Once a year, a crew reads a transformer's oil level from the ground through windows in a gauge tube. Design the coloured body that they see. A float below moves it by a stem. Heights are from the middle of the windows, at normal level.
- Windows: 23 mm wide and 24 mm high. The body fills them at normal level and up to 6 mm either way, and is out of sight at its lowest.
- It runs in a glass tube of 29 mm bore, above the oil.
- Stem: 4 mm, with an M4 thread from -19 to -5 mm.
- Travel: 8.2 mm up and 35.8 mm down. At the bottom it lands on a fixed hub, 10 mm across, at -53.8 mm.
- Gas from a fault rushes up the tube. Leave it at least 340 mm², as much as the guide below.
- Mass: at most 7 g, as the float carries it.
- Yearly need: 600.

This is a cup, turned from PA6, 24 mm in diameter and 36 mm high. The height is the 24 mm window plus 6 mm at each end. With its foot at -18 mm it lands on the hub after 35.8 mm, and its top is then 5.8 mm below the window.

The gap to the glass is 2.5 mm all round, or 208 mm². That alone would choke the gas, so six 5.5 mm holes through the floor add 143 mm², for 351 mm² in all.

A solid body would weigh about 19 g. Bored out to a 1.5 mm wall, it has 5.3 cm³ left, and 5.3 x 1.14 = 6 g.

The floor is 8 mm thick and tapped M4, which leaves 5 mm of the stem's thread above it for a lock nut. The holes lie on a 15 mm circle, so the nut doesn't cover them.

The model, in build123d:

```python
"""Indicator. z runs up from its foot, which is 18 mm below the middle of the windows at normal level."""

from collections import namedtuple
from build123d import *

ON_BASE = (Align.CENTER, Align.CENTER, Align.MIN)
Thread = namedtuple("Thread", "male d pitch root tip relief", defaults=[False])
FEMALE = False
INDICATOR_HOLES = (6, 7.5, 2.75)
INDICATOR_D, INDICATOR_H, INDICATOR_WALL, INDICATOR_HUB = 24, 36, 1.5, 8
STEM_D = 4
INDICATOR_THREAD = Thread(FEMALE, STEM_D, 0.7, 0, INDICATOR_HUB)


def flutes(count, centres, radius, z=0, first=0):
    """Circles evenly round the axis, for the gas holes in the floor."""
    with BuildSketch(Plane.XY.offset(z)) as sketch, PolarLocations(centres, count, first):
        Circle(radius)
    return sketch.sketch


with BuildPart() as part:
    Cylinder(INDICATOR_D / 2, INDICATOR_H, align=ON_BASE)
    with Locations((0, 0, INDICATOR_H)):
        CounterBoreHole(INDICATOR_THREAD.d / 2, INDICATOR_D / 2 - INDICATOR_WALL, INDICATOR_H - INDICATOR_HUB)
    extrude(flutes(*INDICATOR_HOLES), INDICATOR_HUB, mode=Mode.SUBTRACT)  # a surge passes through the cup as well as round it

result = part.part
```
